- Where wire comes up through a machine table, this piece carries a guide roller, a felt wiper and a slim upright that keeps air tubes off the wire.
- Datum: table top, under the middle of the wiper's felt, 8 mm in front of the axis of the wiper's tube; seen from the roller's side, x to the right and y away.
- Table: 12 mm thick, with 4.5 mm holes at (-36, 8) and (10, 8) for M4 × 20 screws from below.
- Wire eyelet in the table at (-17, -8), flange 16 mm across and 3 mm high. Keep clear of it.
- Roller: 16 mm outside, axis along y at x = -13.5, 15 mm up, groove at y = -7. Its M4 stud has its shoulder 8 mm behind the groove.
- Upright: 8 mm square, at (-27, 8), foot tapped M4.
- Wiper: stands on an 8 mm tube at (0, 8), held by a long M4 screw from beneath.
- Loads: a few newtons from wire and tubes.
- Yearly need: 60.

Three small things must keep their places relative to one wire, so one block carries them all, and the setter removes it with two screws.

It is milled from 6061 plate in two set-ups. The foot is 56 × 14 mm and 8 mm high. That height is what the table screws leave: 20 - 12 = 8 mm of thread, twice the screw's diameter.

The face on the roller's side stands at y = 1. This puts the roller's groove at y = -7 with its stud's shoulder on the face, and leaves 1 mm to the eyelet's flange.

The roller's axis is higher than the foot, so an ear 11 mm wide rises to 21 mm. It leaves 3.5 mm of metal beside the stud's 4 mm hole and 4 mm above it. Its root is rounded to 3.5 mm.

The screws for upright and wiper come from below. Both are countersunk, because the base must sit flat on the table.

The model, in build123d:

```python
"""Guide base."""

import math
from dataclasses import dataclass, replace
from functools import cache
from build123d import *

Y = Vector(0, 1, 0)
Z = Vector(0, 0, 1)
CUT = Mode.SUBTRACT
ON_BASE = (Align.CENTER, Align.CENTER, Align.MIN)
PITCH = {2.5: 0.45, 3: 0.5, 4: 0.7, 5: 0.8, 6: 1, 8: 1.25, 12: 1.75}
CLEARANCE = {2.5: 2.9, 3: 3.4, 4: 4.5, 5: 5.5, 6: 6.6, 8: 9}
COUNTERBORE = {3: 6.5, 4: 8, 5: 9.5}
SINK = 2.24  # ISO 10642: head over thread diameter


def frame(origin, z=Z, x=None, y=None):
    """A place, from its origin, its z axis and, if it matters, its x or y axis."""
    return Plane(origin, x_dir=x or (y.cross(z) if y else None), z_dir=z).location


def mid(span):
    return (span[0] + span[1]) / 2


def size(span):
    return span[1] - span[0]


def turned_by(place, way):
    return (Location(place.position).inverse() * place * Pos(way)).position


@dataclass(frozen=True)
class Screws:
    """Like screws of one joint. Their heads bear at seats and face way; grip is what they clamp, sunk their counterbore."""

    d: float
    length: float
    grip: float
    way: Vector
    seats: list
    sunk: float = 0
    kind: str = "Screw"

    @property
    def name(self):
        return f"{self.kind} M{self.d:g}x{self.length:g}"

    @property
    def places(self):
        return [frame(seat, self.way) for seat in self.seats]

    def at(self, station, seen_from=Location()):
        """The same screws, moved from their own station into the coordinates of another."""
        move = seen_from.inverse() * station
        return replace(self, way=turned_by(move, self.way), seats=[(move * Pos(seat)).position for seat in self.seats])


SKIN_T, PLATE_T = 2, 10  # polished stainless on an aluminium plate
TABLE_T = SKIN_T + PLATE_T


def from_below(d, length, seats):
    """Screws that come up through the table."""
    return Screws(d, length, TABLE_T, -Z, [(x, y, -TABLE_T) for x, y in seats])


GUIDE_BASE_X = (-41, 15)
GUIDE_BASE_Y = (1, 15)
GUIDE_BASE_H = 8
GUIDE_EAR = ((-19, -8), 21)
GUIDE_POST_X = -27
FOOT_ROLLER_AT = (-13.5, 15)
FELT_BLOCK_Z = (28, 51)
GUIDE_POST_SCREW, FELT_BLOCK_SCREW = (Screws(4, length, top, -Z, [(x, mid(GUIDE_BASE_Y), 0)], kind="Flat screw") for length, top, x in ((16, GUIDE_BASE_H, GUIDE_POST_X), (35, FELT_BLOCK_Z[0], 0)))
GUIDE_STAND_SCREWS = from_below(4, 20, [(x, mid(GUIDE_BASE_Y)) for x in (GUIDE_BASE_X[0] + 5, GUIDE_BASE_X[1] - 5)])


def at_y(y):
    return Plane.XZ.offset(-y)


def outline(plane, corners):
    """A sketch through corners (u, v), or (u, v, radius) where one is rounded."""
    with BuildSketch(plane) as sketch:
        Polygon(*[corner[:2] for corner in corners], align=None)
        for u, v, *radius in corners:
            if radius:
                fillet(sketch.vertices().sort_by_distance((u, v, 0))[0], radius[0])
    return sketch.sketch


def half_section(corners):
    """The sketch of a round piece, as (radius, z), to be revolved about z."""
    return outline(Plane.XZ, corners)


def pegs(d, length, way, starts, mode=Mode.ADD):
    with Locations(*[frame(start, way) for start in starts]):
        Cylinder(d / 2, length, align=ON_BASE, mode=mode)


def holes(d, depth, way, starts):
    pegs(d, depth, way, starts, CUT)


@cache
def cutter(*corners):
    with BuildPart() as tool:
        revolve(half_section(corners))
    return tool.part


def sink(places, *corners):
    with Locations(*places):
        add(cutter(*corners), mode=CUT)


def clear(*joints):
    """Clearance holes through what the screws clamp, with counterbore or countersink."""
    for s in joints:
        r = CLEARANCE[s.d] / 2
        if s.kind == "Flat screw":
            mouth = [(r, r - SINK * s.d / 2), (SINK * s.d / 2, 0), (0, 0)]
        elif s.sunk:
            mouth = [(r, 0), (COUNTERBORE[s.d] / 2, 0), (COUNTERBORE[s.d] / 2, s.sunk), (0, s.sunk)]
        else:
            mouth = [(r, 0), (0, 0)]
        sink(s.places, (0, -s.grip), (r, -s.grip), *mouth)


def thread_depth(s):
    return math.ceil(2 * (s.length - s.grip + 1.5 * PITCH[s.d])) / 2


def tap(*joints, through=0):
    """Tapped holes for the screws: through so thick a wall, or blind, with the drill three pitches deeper."""
    for s in joints:
        r, core, end = s.d / 2, round(s.d - PITCH[s.d], 2) / 2, -s.grip - (through or thread_depth(s))
        floor = end - 3 * PITCH[s.d]
        foot = [(0, end)] if through else [(0, floor - core * math.tan(math.radians(31))), (core, floor), (core, end)]
        sink(s.places, *foot, (r, end), (r, -s.grip), (0, -s.grip))


@cache
def make_guide_base():
    (left, right), (ear, top), high = GUIDE_BASE_X, GUIDE_EAR, GUIDE_BASE_H
    corners = [(left, 0), (right, 0), (right, high, 1), (ear[1], high, 3.5), (ear[1], top, 2), (ear[0], top, 2), (ear[0], high, 3.5), (left, high, 1)]
    with BuildPart() as base:
        extrude(outline(at_y(GUIDE_BASE_Y[0]), corners), size(GUIDE_BASE_Y), dir=Y)
        holes(4, size(GUIDE_BASE_Y), Y, [(FOOT_ROLLER_AT[0], GUIDE_BASE_Y[0], FOOT_ROLLER_AT[1])])
        clear(GUIDE_POST_SCREW, replace(FELT_BLOCK_SCREW, grip=GUIDE_POST_SCREW.grip))
        tap(GUIDE_STAND_SCREWS, through=high)
    return base.part


result = make_guide_base()
```
